Requirements for the cam that times the lid of a singing bird box. A sprung closer lever holds the lid shut, and a weaker spring opens it as soon as the closer is drawn back. Guests may push the lid, so the cam must never force it shut. Datum: the barrel's axis, x right, y back.

- Barrel: one anticlockwise turn a song; seat 4.96 mm in diameter with a flat 1.98 mm from the axis, facing +x at 170°.
- Closer: pivot at (11.5, 20), nose of 1.5 mm radius on an arm of 12.54 mm. Drawn back, the nose's centre stands at (0, 15). With the lid shut it has swung 11.3° toward the barrel. Its spring loads the nose with about 5 N.
- Bird: starts up at 20°, is down again at 345°.
- At the end of the turn the lid is shut.
- Height: the closer lies 0.25 to 1.05 mm above the cam's seat; another follower begins at 1.7 mm.
- Radius: the closer's other arm leaves 14.1 mm.
- Number: 120 a year.

Since the closer's spring does the shutting, the cam only has to hold the closer back and then let go.

From 24° to 342° the rim is a plain arc of 13.5 mm radius, which keeps the nose's centre at 15 mm and the lid open. It then falls until 355° to about 11.0 mm. With the lid shut, the nose rests about 0.4 mm clear of that low part, so all of the spring's force reaches the lid and play cannot leave it ajar.

The rise takes 20°, from 4° to 24°. Drawing the closer back about 2.5 mm against some 3 to 5 N costs the barrel about 30 N mm on average over that stretch; a shorter ramp would ask for more.

The rim is the path of the nose's centre, set in by 1.5 mm. It is laser-cut from 1.5 mm brass sheet, which supports the lever's full thickness, and the seat with its flat is broached.

The model, in CadQuery:

```python
"""Lid cam. The path of the nose's centre, less its radius."""

import math
import cadquery as cq

LID_HINGE = (16.7, 53.3)
LID_SWING = 90
PLATE_Z = 33.5
PLATE_T = 1.5
PLATE_TOP = PLATE_Z + PLATE_T
BARREL = (9, 3)
CAM_T = 1.5
LEVER_T = 0.8
HIGH_SEAT = 3
CAM_SEAT_D = 5
CAM_FLAT = 2
CLOSER_PIVOT = (20.5, 23)
LID_CAM_R = 13.5
LID_SHAFT = (24.3, 46.5)
LID_LEVER_Y = 11.1
LID_CRANK = 4.2
FORK_X = 1.5
NOW = 170
LID_TIMES = [(4, 1.2), (24, 0), (342, 0), (355, 1.2)]  # 1 is shut; beyond that the cam falls clear of the closer


def polar(r, angle, about=(0, 0)):
    return about[0] + r * math.cos(math.radians(angle)), about[1] + r * math.sin(math.radians(angle))


def less(p, q):
    return p[0] - q[0], p[1] - q[1]


def more(p, q):
    return p[0] + q[0], p[1] + q[1]


def bearing(p, about=(0, 0)):
    return math.degrees(math.atan2(p[1] - about[1], p[0] - about[0]))


def swung(p, about, angle):
    return polar(math.dist(p, about), bearing(p, about) + angle, about)


def swing_for(p, about, dx):
    """Degrees that a lever turns to move its point p by dx."""
    r, (x, y) = math.dist(p, about), less(p, about)
    return math.copysign(1, -y) * math.degrees(math.asin((x + dx) / r) - math.asin(x / r))


def cam_face(rows, at):
    """A cam from rows of (time, radius), for a follower that stands at the bearing at."""
    points = [(r, at + NOW - time) for time, r in [*rows, (rows[0][0] + 360, rows[0][1])]][::-1]
    cam = cq.Workplane("XY").moveTo(*polar(*points[0]))
    for (r0, a0), (r1, a1) in zip(points, points[1:]):
        cam = cam.threePointArc(polar((r0 + r1) / 2, (a0 + a1) / 2), polar(r1, a1))
    return cam.close()


LID_PIN_AT = polar(LID_CRANK, 225)
CLOSER_NOSE_R = 1.5


def cam_seat():
    half = math.sqrt((CAM_SEAT_D / 2) ** 2 - CAM_FLAT**2)
    return (
        cq.Workplane("XY")
        .moveTo(CAM_FLAT, half)
        .threePointArc((-CAM_SEAT_D / 2, 0), (CAM_FLAT, -half))
        .close()
        .extrude(CAM_T)
    )


LID_PIN_OPEN, LID_PIN_SHUT = (more(LID_HINGE, swung(LID_PIN_AT, (0, 0), a)) for a in (-LID_SWING, 0))
FORK = [(FORK_X, LID_PIN_OPEN[1] + z) for z in (-0.8, 1)]
LID_ROCK = math.degrees(math.asin((FORK[1][1] - LID_SHAFT[1]) / math.dist(FORK[1], LID_SHAFT)) - math.asin((LID_PIN_SHUT[1] + 0.8 - LID_SHAFT[1]) / math.dist(FORK[1], LID_SHAFT)))
LID_TOE_R, PUSHER_R, PUSHER_GAP = 0.8, 1.1, 0.3
LID_TOE = polar(LID_SHAFT[1] - PLATE_TOP - HIGH_SEAT - LEVER_T / 2, -90, LID_SHAFT)
PUSHER, CLOSER_NOSE = (LID_TOE[0] - LID_TOE_R - PUSHER_GAP - PUSHER_R, LID_LEVER_Y - 0.3), polar(LID_CAM_R + CLOSER_NOSE_R, 90, BARREL)
CLOSER_SWING = swing_for(PUSHER, CLOSER_PIVOT, PUSHER_GAP + swung(LID_TOE, LID_SHAFT, LID_ROCK)[0] - LID_TOE[0])

at, noses = bearing(CLOSER_NOSE, BARREL), [(time, swung(CLOSER_NOSE, CLOSER_PIVOT, shut * CLOSER_SWING)) for time, shut in LID_TIMES]
path = cam_face([(time + at - bearing(nose, BARREL), math.dist(nose, BARREL)) for time, nose in noses], at)

result = path.offset2D(-CLOSER_NOSE_R).extrude(CAM_T).cut(cam_seat())
```
